A cutting head travels along a horizontal beam on this plate. Datum: plate centre on the beam's middle line, on the rear face; x along the beam, y up, z forward.

- Four rollers behind the plate, axes at y = ±26.5, on M5 screws. The lower two sit in eccentric bushes, 9 mm shank, 14 mm head, 2.5 mm thick.
- Head unit in front: M3 at (±19.5, -17) and (±19.5, 7); two 3 mm dowels, at (0, 5) and at (-13, 34) on the left head or (13, 34) on the right; the same plate takes either. Two 7 mm screw heads stand 4 mm proud of its back at (±9, 8).
- A belt clamp at each end, on two M4 at y = ±17, z = 4. Its square-ended tongue, 21 mm wide, enters the rear face by 2.5 mm and reaches up to 11 mm in from the plate's end.
- Hose bracket on the top edge at y = 39: two M3 at x = ±5.
- End stops meet the plate's ends at y = -31 to -23.
- Belt pull 157 N; carriage, head and hoses 1.1 kg.
- 600 a year.

Everything meets on one flat plate, so I mill it from 6061-T6, 78 x 75 x 8 mm, from both sides.

The thickness comes from the edges: an M4 tension screw in the middle of 8 mm leaves 2 mm of metal on each side. These threads are 9 mm deep.

The lower bush seats are 60 mm apart and sunk 2.5 mm, so the bush heads lie flush. The upper rollers screw into plain M5 threads 48 mm apart, and these fix the height while the bushes take up play.

A rebate at each end, 21.4 mm wide and 2.5 mm deep, lets the clamp's tongue slide as the belt is tightened. Two 8 mm holes swallow the screw heads behind the head unit, so that it sits flat. The dowel holes are reamed to 3.02 mm, a sliding fit. The plate reaches down to y = -36, so its square ends meet the stops over their full height.

CAD program (CadQuery, mm):

```python
"""Carriage plate, with the brief's origin and axes. +z is forward on the machine, and +y is up."""

import cadquery as cq

LIGHT_Z = 154
COARSE = {3: 0.5, 4: 0.7, 5: 0.8, 6: 1.0}
CAP_HEAD = {3: (5.5, 2.5), 4: (7, 3), 5: (8.5, 4)}  # ISO 4762: head, key
LEAD_IN = 0.5
DOWEL_D = 3
DOWEL_PLAY = 0.02
TUBE_H = 45
RAIL_W = 46
PLATE_H, PLATE_T = 46, 8  # from the beam's back to the plate's rear face; the plate's thickness
ROLLER_SPAN = 53
BUSH_D = 9
BUSH_HEAD = 14
BUSH_HEAD_T = 2.5
TENSION_SCREWS = 34
TONGUE_W = 21
REBATE_L = 16
REBATE_H = 2.5
REBATE_R = 6.5
REBATE_PLAY = 0.4
CARRIAGE_L, CARRIAGE_LOW, CARRIAGE_HIGH, CARRIAGE_ROLLERS = 78, 36, 39, (60, 48)  # lower and upper pair
PLATE_TOP = PLATE_H + PLATE_T
BEAM_Z = TUBE_H + PLATE_TOP + RAIL_W / 2
HEAD_Y = LIGHT_Z - BEAM_Z


def grid(xs, ys):
    return [(x, y) for x in xs for y in ys]


def pair(span):
    return (-span / 2, span / 2)


def tapped_blind(body, face, mouths, d, depth):
    """Tapped holes halfway up a side of the plate, with the core drilled two pitches deeper."""
    pitch = COARSE[d]
    return (
        body.faces(face).workplane(origin=(0, 0, PLATE_T / 2))
        .pushPoints(mouths).hole(d, depth)
        .pushPoints(mouths).hole(d - pitch, depth + 2 * pitch)
    )


HEAD_SCREWS = [(x, -24) for x in pair(18)]  # x and z in the head
HEAD_DOWELS = [(-13, 2), (0, -27), (13, 2)]  # they pass through the mount into the carriage, and set the head plumb
MOUNT_SCREWS = grid(pair(39), (-17, 7))  # all four stand clear of the head, which comes off with its mount

plate = cq.Workplane("XY", origin=(0, -CARRIAGE_LOW, 0)).box(
    CARRIAGE_L, CARRIAGE_LOW + CARRIAGE_HIGH, PLATE_T, centered=(True, False, False)
)

dowel_hole = DOWEL_D + DOWEL_PLAY
plate = (
    plate.faces(">Z").workplane(origin=(0, 0, 0))
    # bushes
    .pushPoints(grid(pair(CARRIAGE_ROLLERS[0]), [-ROLLER_SPAN / 2]))
    .cboreHole(BUSH_D, BUSH_HEAD + 0.2, BUSH_HEAD_T)
    # rollers
    .pushPoints(grid(pair(CARRIAGE_ROLLERS[1]), [ROLLER_SPAN / 2]))
    .hole(5)
    # mount
    .pushPoints(MOUNT_SCREWS)
    .hole(3)
    # dowels
    .pushPoints([(x, HEAD_Y + z) for x, z in HEAD_DOWELS])
    .cskHole(dowel_hole, dowel_hole + 2 * LEAD_IN, 90)
    # head
    .pushPoints([(x, HEAD_Y + z) for x, z in HEAD_SCREWS])
    .hole(CAP_HEAD[4][0] + 1)  # room for two screw heads
)

# bracket
plate = tapped_blind(plate, ">Y", grid(pair(10), [0]), 3, 8)

# tension screws
for end in ("<X", ">X"):
    plate = tapped_blind(plate, end, grid(pair(TENSION_SCREWS), [0]), 4, 9)

# the rebates round the clamp blocks' tongues, from both ends of the plate
rebate = (
    cq.Workplane("XY", origin=(CARRIAGE_L / 2 - REBATE_L, 0, 0))
    .box(REBATE_L, TONGUE_W + REBATE_PLAY, REBATE_H, centered=(False, True, False))
    .edges("|Z and <X").fillet(REBATE_R)
)
plate = plate.cut(rebate).cut(rebate.mirror("YZ"))

result = plate
```
